Stones fly out of a flail head. At the front of ours, something must hang below the steel hood that stops them yet lets grass in. It wears, so depots will replace it. We need 300 a year for new machines.

Take the rotor's axis as the datum.
- The hammers sweep a circle of 340 mm diameter at 46 m/s. Your part must never reach them, however the grass pushes it.
- The hood's front lip is upright, 285 mm ahead of the axis, and ends 40 mm below it.
- Five M6 screws at 240 mm pitch, 22 mm below the axis, hold a steel strip 25 mm high against the lip.
- The head's side plates are 1,024 mm apart inside. Steel skids run just outside them.

It meets brush, stones, sun and frost.

It has to give way to grass and spring back, so it is one piece of 5 mm rubber sheet, cut on the laser, with no mould to pay for.

The length comes from the hammers. The sheet bends over the lip's lower edge, which is about 115 mm from their circle. The hem hangs 150 mm below the axis, so only 110 mm is free to bend, and it cannot reach them. The hem also ends 20 mm above the lowest point of the hammers' sweep, near the level of the cut.

At 1,016 mm wide it ends 4 mm inside the line of each side plate. The lower corners are cut off, 70 mm along by 45 mm up, so that the flap does not catch on the skids when brush drags it sideways.

Its top edge is level with the clamping strip's. The five holes are 7 mm for M6, so a worn flap changes with a spanner.

The part in CadQuery (millimetres):

```python
"""Front flap, drawn flat: x runs across the machine from its middle, y up from the rotor's axis, z to the rear from the flap's front face."""

import cadquery as cq

SIDE_Y = 512
FLAP_T = 5
FLAP_FRONT_Z = -22
STRIP = (25, 3)
FRONT_HEM = -150
FLAP_CORNER = (70, 45)
FLAP_SCREWS_Y = [-480 + 240 * k for k in range(5)]

screws_z = FLAP_FRONT_Z
hem = FRONT_HEM

half, top, (wide, high) = SIDE_Y - 4, screws_z + STRIP[0] / 2, FLAP_CORNER
rubber = (  # its corners are cut back from the skids
    cq.Workplane("XY")
    .polyline([(s * y, z) for s in (-1, 1) for y, z in [(half - wide, hem), (half, hem + high), (half, top)][::s]])
    .close()
    .extrude(FLAP_T)
    .edges("|Z")
    .fillet(5)
    .faces(">Z")
    .workplane(origin=(0, 0, 0))
    .pushPoints([(y, screws_z) for y in FLAP_SCREWS_Y])
    .hole(7)
)

result = rubber
```
